Please design the holder for an airspeed probe at the nose of a survey drone. We build 40 a year.

All distances run forward from the flat nose face, which is 12 mm across. The nose has an 8.3 mm bore on the probe's axis, 12 mm long, and is hollow behind it. The probe is a 5 mm steel tube from −26 to +82 mm. Its static holes are at +58 mm, and the holder must end well behind them so that it does not disturb their pressure.

Air and flight loads are under 1 N. The case that matters is a knock while handling: take 10 N sideways at the probe's tip. The part lives outdoors in sun and dust.

A round part with a close bore suits turning, and 6061-T6 aluminium is light and stiff enough for a knock.

An 8 mm shank, 12 mm long, is bonded into the nose bore. In front, a shoulder 11 mm across seats on the 12 mm face and sets the depth. After a straight 2 mm, a cone narrows to 7 mm at +32 mm. This supports the probe well forward yet stays 26 mm behind its static holes.

The 5.1 mm bore leaves 0.05 mm all round for adhesive. The thinnest wall, at the cone's tip, is 0.95 mm.

The 10 N knock has an 82 mm lever to the shank. It gives 0.82 N·m over a 42 mm³ section, or 20 MPa, far below the metal's yield. A 0.5 mm chamfer leads the shank into its bore.

The part in build123d (millimetres):

```python
"""Pitot bush."""

from build123d import *

PITOT_D = 5
PITOT_CONE = (11, 7, 32)  # root, tip and length
PITOT_SHANK = (8, 12)  # diameter and length


def pitot_bush_profile():
    (root, tip, length), (shank, depth), r = PITOT_CONE, PITOT_SHANK, PITOT_D / 2 + 0.05
    return [(r, -depth), (shank / 2 - 0.5, -depth), (shank / 2, 0.5 - depth), (shank / 2, 0), (root / 2, 0), (root / 2, 2), (tip / 2, length), (r, length)]


profile = pitot_bush_profile()

with BuildPart() as p:
    with BuildSketch(Plane.XZ):
        Polygon(*profile, align=None)
    revolve(axis=Axis.Z)

result = p.part
```
